Background: a removable ornament on a pool robot's wheel disc hides the axle screw and three openings. Measure from the wheel axis and the disc's outer face, inwards negative.
1. The centre hole is 16.5 mm.
2. The openings to hide lie within radius 30 mm. The first spans 21.8 to 25.6 mm along the zero direction and 4 to 14 mm to its clockwise side; the others follow at 120 degrees.
3. Three windows, 3.5 x 8.4 mm, each have a catching edge along one long side. The middles of these edges lie at radius 45.5 mm and angles of -9, 111 and 231 degrees. The edges bound their windows towards 0, 90 and 270 degrees and end at -12.3 mm.
4. The disc is flat out to radius 68 mm.
5. The owner prises the trim out to reach the screw, and snaps it back.
6. 80,000 a year.

Hooks that open again decide this part. Each barb has a 45 degree ramp, so prising bends the arm back. An arm is 12.3 mm long and 1.9 mm thick at the root, so the 0.7 mm barb strains it by 1.5 x 1.9 x 0.7 / 12.3² = 1.3 %, which ABS stands for occasional use.

The face is a three-armed star reaching radius 67 mm, inside the disc's flat. Its middle is broad enough to cover all three openings, and each arm carries one hook beneath it. Two sloped tiers make it 4.2 mm high. An underside that lay flat on the disc all round would leave the owner no gap for a blade. So the arm at 0 degrees has a notch under its longest edge, beside the outer corner: 8 mm wide, 3 mm deep and 1.2 mm high. It ends nearly 2 mm short of the hook's window, which stays hidden.

A short spigot, 16.2 mm across, centres it in the hole. The hooks face three different ways, so the trim fits in one position only. It is injection moulded, with slides to free the barbs.

CAD program (CadQuery, mm):

```python
"""Wheel trim."""

import math
import cadquery as cq

DISC_FACE = 40.3
TRIM_HOOK = (45, -7)
DISC_HOLE = 16.5
TRIM_OUTLINE = [(67, 0), (55, -16), (26, -115)]  # one arm: radius, angle
TRIM_FACET = [(46, -8), (15, -48), (13, -100)]
HOOK_W, HOOK_T, BARB, CATCH_Z = 7, 1.8, 0.7, 28
BLADE_NOTCH = (8, 3, 1.2)  # width, depth and height


def polar(r, angle):
    return r * math.cos(math.radians(angle)), r * math.sin(math.radians(angle))


def bearing_of(a, b):
    """The angle at which b is seen from a."""
    return math.degrees(math.atan2(b[1] - a[1], b[0] - a[0]))


def tan(angle):
    return math.tan(math.radians(angle))


def snap_hook(root, catch, ramp=0, taper=0.6):
    """An arm that hangs from root, with its barb towards +X under the height catch and a lead-in of 22 degrees. With a ramp of 45 degrees it can be prised out."""
    lean, tip, slope = (root - catch) * tan(0.6), catch - 3.5, tan(ramp)
    side = (
        cq.Workplane("XZ")
        .polyline([
            (-HOOK_T - lean, root),
            (0, root),
            (0, catch + 0.1 * slope),
            (BARB, catch - (BARB - 0.1) * slope),
            (BARB, catch - 1),
            (-0.3, tip),
            (-HOOK_T, tip),
        ])
        .close()
        .extrude(HOOK_W, both=True)
    )
    # the sides of the hook narrow by taper from its root
    low = HOOK_W / 2 - 0.2 - 4 * tan(taper)
    high = HOOK_W / 2 - 0.2 + (root - catch) * tan(taper)
    flanks = (
        cq.Workplane("YZ")
        .polyline([(low, catch - 4), (high, root), (-high, root), (-low, catch - 4)])
        .close()
        .extrude(5, both=True)
    )
    return side.intersect(flanks)


def blade_notch():
    """Lets a blade under the longest edge of the arm at 0 degrees, 3 from its outer corner, to prise the trim out."""
    (width, depth, height), corner, inner = BLADE_NOTCH, polar(*TRIM_OUTLINE[1]), polar(*TRIM_OUTLINE[2])
    edge = cq.Plane(
        origin=(*corner, 0),
        xDir=(inner[0] - corner[0], inner[1] - corner[1], 0),
        normal=(0, 0, 1),
    )
    return (
        cq.Workplane(edge)
        .moveTo(3 + width / 2, (1 - depth) / 2)
        .rect(width, depth + 1)
        .extrude(height, taper=1)
    )


def star(arm):
    return [polar(r, a + 120 * k) for k in range(3) for r, a in reversed(arm)]


trim = cq.Workplane("XY").polyline(star(TRIM_OUTLINE)).close().extrude(2.6, taper=25)
facet = (
    cq.Workplane("XY", origin=(0, 0, 2.6))
    .polyline(star(TRIM_FACET))
    .close()
    .extrude(4.2 - 2.6, taper=35)
)
trim = trim.union(facet)

# spigot and hooks
spigot = (
    cq.Workplane("XZ")
    .polyline([
        (DISC_HOLE / 2 - 1.7, 0),
        (DISC_HOLE / 2 - 0.15, 0),
        (DISC_HOLE / 2 - 0.15, -1.8),
        (DISC_HOLE / 2 - 0.6, -2.3),
        (DISC_HOLE / 2 - 1.6, -2.3),
    ])
    .close()
    .revolve(360, (0, 0, 0), (0, 1, 0))
)
trim = trim.union(spigot)

# One under each arm; the barbs face along the axes, which clocks the trim.
hook = snap_hook(0, CATCH_Z - DISC_FACE, 45)
for k, way in enumerate((0, 90, 270)):
    x, y = polar(math.hypot(*TRIM_HOOK), bearing_of((0, 0), TRIM_HOOK) + 120 * k)
    trim = trim.union(hook.rotate((0, 0, 0), (0, 0, 1), way).translate((x, y, 0)))

result = trim.cut(blade_notch())
```
